This is the unbroken part of a torn metal wall that a dinosaur exhibit bursts through, and it should read as industrial tread plate from 3.5 m away. From its free edge it runs 1,250 mm to a vertical joint with the torn part, which is 2,958 mm high there. Three upright flat bars, 50 mm wide and 2,740 mm tall, carry it from behind, centred 25, 626 and 1,237 mm from the free edge. Gusts of 20 m/s press on it with about 300 Pa, and rain can reach it. We build six a year, and no ready-made tread plate is stocked.

With no tread plate to buy in, the pattern is pressed into plain 1.5 mm S235 sheet on a turret punch. One small forming tool makes every lug, which suits six panels a year. The outline is as wide as a 1,250 mm sheet, which would leave nothing to clamp or trim, so it is cut from a 1,500 x 3,000 mm sheet.

Each lug is 34 x 4 mm on top and 1.5 mm high, with walls at 45 degrees that the sheet can follow without tearing. Lugs stand 60 mm apart and lean alternately left and right, as on real plate. All are pressed towards the public, so the back stays flat against the bars.

Between bars the clear span is at most 561 mm. As a simple strip the sheet sees 31 MPa and bows 6.6 mm in the gust. The top edge climbs unevenly from 2,760 to 2,958 mm, so it looks broken.

CAD program (CadQuery, mm):

```python
"""Near panel, the unbroken part of the wall. It is drawn lying flat: X runs from the free edge to the joint, Y up the wall, and -Z toward the public."""

import cadquery as cq


def square(half, d):
    return tuple((x, y, d) for x in (-half, half) for y in (-half, half))


SHEET = 1.5
NEAR_L = 1250
NEAR_TOP = ((0, 2760), (165, 2812), (340, 2870), (530, 2903), (780, 2930), (1005, 2943), (NEAR_L, 2958))
TREAD_LUG, TREAD_PITCH, TREAD_MARGIN = (34, 4, 1.5), 60, 55  # a lug's top and its height


def tread(sheet):
    """x, y and slant of each lug that lies whole on the panel."""
    reach = TREAD_PITCH / 3
    for i, x in enumerate(range(TREAD_MARGIN, NEAR_L, TREAD_PITCH)):
        for j, y in enumerate(range(TREAD_MARGIN, NEAR_TOP[-1][1], TREAD_PITCH)):
            if all(sheet.isInside((x + dx, y + dy, z)) for dx, dy, z in square(reach, SHEET / 2)):
                yield x, y, 45 * (-1) ** (i + j)


def tread_panel():
    """Sheet with its lugs pressed out toward -Z. Their walls slope at 45 degrees, and the back is the front moved by the thickness."""
    length, width, high = TREAD_LUG
    sheet = cq.Workplane("XY").polyline([(0, 0), (NEAR_L, 0), *NEAR_TOP[::-1]]).close().extrude(SHEET)
    lug = (
        cq.Workplane("XY")
        .wedge(
            length + 2 * high, high, width + 2 * high,
            high, high, length + high, width + high,
            centered=(True, False, True),
        )
        .rotate((0, 0, 0), (1, 0, 0), -90)
        .solids()
        .val()
    )
    places = [cq.Location((x, y, 0), (0, 0, 1), slant) for x, y, slant in tread(sheet.val())]
    lugs = cq.Workplane(obj=cq.Compound.makeCompound([lug.moved(place) for place in places]))
    return sheet.union(lugs).cut(lugs.translate((0, 0, SHEET)))


result = tread_panel()
```
